- Closes the assembly window on top of a gearbox and carries its breather.
- Datum: the engine shaft's axis is z, away from the engine; x runs along the output shaft, from where the axes cross.
- The window is 34 mm wide from z −28.5 to 26, and 51 mm wide from z −19 to 15.5.
- The machined face round it runs from z −34 to 29.5 and at least 30 mm either side, with a 0.5 mm gasket.
- Four M6 flange bolts at x ±23, z 22 and −25.5.
- A breather nipple with an 8 mm stem at x 11, z 16, gripped without thread or glue.
- A set screw inside ends 1.25 mm below the lid. If it works loose, the lid must stop it.
- Oil splash inside; rain, mud and stones outside.
- 50,000 a year.

A flat plate seals a flat face, so the lid is a plain blank of S355, 61 × 62.5 mm with 3 mm corners, zinc plated. It ends flush with the machined face at z = 29.5.

I make it 4 mm thick for two reasons. The bolts stand 46 and 47.5 mm apart, and the plate must press the gasket between them without bowing. And the nipple is held only by its press fit, which needs length in the hole. The same stiffness stops the set screw, should it ever back out by its 1.25 mm.

The four bolt holes are 6.4 mm, larger than the thickness, so they can be pierced. The nipple's hole is reamed to 8 mm afterwards, because a pierced wall is too rough and tapered for a tight press fit.

The part in CadQuery (millimetres):

```python
"""Lid, drawn flat: x is the brief's x, y is the brief's z, and z runs from the outer face (0) into the gearbox."""

import cadquery as cq

DECK = 29.5
LID_W = 61
LID_LOW = -33
LID_BOLTS = [(x, z) for x in (-23, 23) for z in (22, -25.5)]
LID_T = 4
NIPPLE = (11, 16)
NIPPLE_D = 8

lid = (
    cq.Workplane("XY")
    .center(0, (DECK + LID_LOW) / 2)
    .rect(LID_W, DECK - LID_LOW)
    .extrude(LID_T)
    .edges("|Z")
    .fillet(3)
)
lid = lid.cut(cq.Workplane("XY").pushPoints(LID_BOLTS).circle(3.2).extrude(LID_T))
lid = lid.cut(cq.Workplane("XY").pushPoints([NIPPLE]).circle(NIPPLE_D / 2).extrude(LID_T))

result = lid
```
